Each end of a servo rotor needs a plate that closes off the magnets, carries the edge of their binding and gives a place for balancing putty. Measured from the core's end face: the shaft seat is 40.06 mm in diameter, and at the front a 44 mm shaft collar stands 5 mm away. The core is 80 mm across; its magnets lie on it, 3 mm thick. Glass tape 0.3 mm thick comes over them and must step down, so that a ring with 0.5 mm walls can grip its edge and still pass through the 88 mm stator bore. The rotor turns at up to 6,000 rpm and runs up to 80 K warmer than when it is assembled. The yearly need is 20,000.

The plate lies close to the ends of the magnets, so it must not be magnetic, or it would short their flux. A380 suits that, and die casting gives the dished shape directly; face, rim and bore are then turned in one chucking.

The rim is 84.6 mm across, 1.4 mm less than the magnets, so the tape steps down and the ring over it comes to about 86 mm. The rim is 5 mm high and hollow to 80 mm. Putty stuck inside it is pressed outward against metal as the rotor spins.

The hub is 48 mm across and 5 mm long, so it fills the gap to the collar. Bored to 40 mm it is 0.06 mm tight: at most 0.0015 × 71 GPa = 107 MPa. Heating by 80 K opens it by some 0.03 mm more than the steel, and it still grips. The web between is 2 mm.

The part in FreeCAD (millimetres):

```python
"""End plate."""

import FreeCAD as App
import Part
from FreeCAD import Vector

STOCK = 0.6
CORE_SEAT_D = 40
PLATE_T, PLATE_HUB_D, PLATE_HUB_L, PLATE_RIM_D, PLATE_RIM_BORE, PLATE_RIM_L = 2, 48, 5, 84.6, 80, 5
PLATE_GRIP = 5.5


def spun(profile):
    """The solid of revolution of (radius, z) points about z."""
    points = [Vector(r, 0, z) for r, z in profile]
    face = Part.Face(Part.makePolygon(points + points[:1]))
    return face.revolve(Vector(0, 0, 0), Vector(0, 0, 1), 360)


def end_plate_casting():
    """The hub is cast long, for the chuck."""
    bore, hub, inner, rim = CORE_SEAT_D / 2, PLATE_HUB_D / 2, PLATE_RIM_BORE / 2, PLATE_RIM_D / 2
    return spun([(bore - 0.3, -STOCK), (rim + 0.7, -STOCK), (rim + 0.4, PLATE_RIM_L - 1.3), (rim - 0.9, PLATE_RIM_L), (inner + 0.3, PLATE_RIM_L), (inner, PLATE_T + 0.8), (inner - 0.8, PLATE_T),
                 (hub + 1, PLATE_T), (hub + 0.2, PLATE_T + 0.8), (hub - 0.2, PLATE_HUB_L + PLATE_GRIP), (bore - 1, PLATE_HUB_L + PLATE_GRIP)])


bore, rim = CORE_SEAT_D / 2, PLATE_RIM_D / 2
plate = end_plate_casting().common(
    spun([(bore + 0.3, 0), (rim, 0), (rim, PLATE_RIM_L + 1), (PLATE_HUB_D / 2 + 2, PLATE_RIM_L + 1), (PLATE_HUB_D / 2 + 2, PLATE_HUB_L), (bore + 0.3, PLATE_HUB_L), (bore, PLATE_HUB_L - 0.3), (bore, 0.3)]))

result = plate.removeSplitter()
Part.show(result)
```
